Under the rear of a robot's cast base an opening gives access to the cable connections, and it needs a removable closure against dust and oil mist. Measured rearward from the robot's waist axis and sideways from its centre line, the opening runs from 222 to 266 mm and 134 to each side; the flat seat round it starts at a step at 209 and ends at the casting's rear face at 290 and its sides at 160, with M4 threads at 222 and 276, 143 to each side. The seat is only 10 mm above the floor, nothing rests on the closure, and 200 a year are wanted. The rest of the base is open underneath and stands on pads 2 mm high, so a 2 mm gap round its foot leads into the same room.

Nothing loads this piece but its own weight, so a flat blank of S235 is enough. Laser cutting gives the outline and the holes in one go, without tooling.

The plate is 79 by 318 mm. It starts at 210, about 1 mm clear of the step, and stays 1 mm inside the casting's rear and side faces, so no edge stands out to be caught. It overlaps the opening by at least 12 mm all round.

The only threads are at the four corners, 286 mm apart along the plate. I make it 4 mm thick so that the long edges lie flat between them without a stiffening bend. With low button heads of 2.2 mm it still leaves almost 4 mm to the floor. No key gets under the heads there, so the plate comes off only with the robot unbolted and raised on blocks, the crane still holding it. The connector plate on the base's rear face is no way round this: the harness is clipped about 110 mm behind its socket with only a few millimetres of slack, so that plate can't be drawn out far enough to reach the connections. Any work on them needs the crane. The 4.5 mm holes give the M4 screws some play for the casting's tolerance, and powder coating protects the steel. There is no gasket, so how well it keeps out oil mist is to be tested. The plate can't stop the dust and mist that come in by the 2 mm gap under the foot. Before the robot is set down, that gap needs a strip of closed-cell nitrile foam, 10 mm wide and 4 mm thick, stuck under the foot's rim from pad to pad.

The model, in build123d:

```python
"""Bottom plate."""

import math
from build123d import *

LEAD_IN = 0.8
PITCH = {3: 0.5, 4: 0.7, 5: 0.8, 6: 1, 8: 1.25, 10: 1.5, 12: 1.75, 14: 2, 16: 2, 20: 2.5}
CLEARANCE = {3: 3.4, 4: 4.5, 5: 5.5, 6: 6.6, 8: 9, 10: 11, 12: 13.5, 14: 15.5, 16: 17.5}
DRILL_POINT = 140


def grid(place, xs, ys, z=0):
    return [(place * Pos(x, y, z)).position for x in xs for y in ys]


def facing(point, way):
    return Location(Plane(point, z_dir=way))


HERE = Location()
TAIL_END = 290
TAIL_HALF = 160
SUMP_FRONT, SUMP_SCREWS, SUMP_THICK = 210, ((222, 276), (-143, 143)), 4


def outline(corners):
    """A face from its corners (x, y), or (x, y, radius) where they are rounded."""
    with BuildSketch(mode=Mode.PRIVATE) as sketch:
        clockwise = sum(a[0] * b[1] - a[1] * b[0] for a, b in zip(corners, corners[1:] + corners[:1])) < 0
        Polygon(*[c[:2] for c in (corners[::-1] if clockwise else corners)], align=None)
        for x, y, radius in (c for c in corners if len(c) == 3):
            fillet(sketch.vertices().sort_by_distance((x, y, 0))[0], radius)
    return sketch.face()


def spun(corners, place=HERE):
    """A solid of revolution from the corners (r, z) or (r, z, radius) of its half section."""
    return Solid.revolve(outline(corners).moved(Rot(90, 0, 0)), 360, Axis.Z).moved(place)


def pilot_depth(row):
    """How deep the drill's full diameter goes ahead of a tap or reamer."""
    return row.depth + (3 * PITCH[row.d] if row.kind == "tap" else 1.5)


def pilot_size(row):
    return round(row.d - PITCH[row.d], 2) if row.kind.startswith("tap") else round(row.d - 0.2, 1)


def hole_section(row):
    r, end = row.d / 2, -row.depth
    point = lambda radius, z: [(radius, z), (0, z - radius / math.tan(math.radians(DRILL_POINT / 2)))]
    if row.kind == "seat":
        return [(0, 0), (r + LEAD_IN, 0), (r, -LEAD_IN), (r, end), (0, end)]
    if row.kind in ("tap", "ream"):
        return [(0, 0), (r, 0), (r, end), (pilot_size(row) / 2, end), *point(pilot_size(row) / 2, -pilot_depth(row))]
    return [(0, 0), (r, 0), *(point(r, end) if row.kind == "drill" else [(r, end), (0, end)])]


def cut_holes(table):
    """Feature: all holes of a table."""
    for row in table:
        cutter = spun(hole_section(row))
        with Locations(*[facing(mouth, row.out) for mouth in row.mouths]):
            add(cutter, mode=Mode.SUBTRACT)


def both_sides(half):
    return half + [(c[0], -c[1], *c[2:]) for c in reversed(half)]


def pierced(face, holes=(), windows=()):
    """A flat blank with round holes (diameter, points) and other cut-outs."""
    with BuildSketch(mode=Mode.PRIVATE) as blank:
        add(face)
        for d, points in holes:
            with Locations(*points):
                Circle(d / 2, mode=Mode.SUBTRACT)
        for window in windows:
            add(window, mode=Mode.SUBTRACT)
    return blank.face()


def sump_blank():
    return pierced(outline(both_sides([(SUMP_FRONT, 1 - TAIL_HALF, 4), (TAIL_END - 1, 1 - TAIL_HALF, 7)])), [(CLEARANCE[4], grid(HERE, *SUMP_SCREWS))])


blank = sump_blank()
thickness = SUMP_THICK
holes = ()

with BuildPart() as piece:
    extrude(blank, thickness)
    cut_holes(holes)

result = piece.part
```
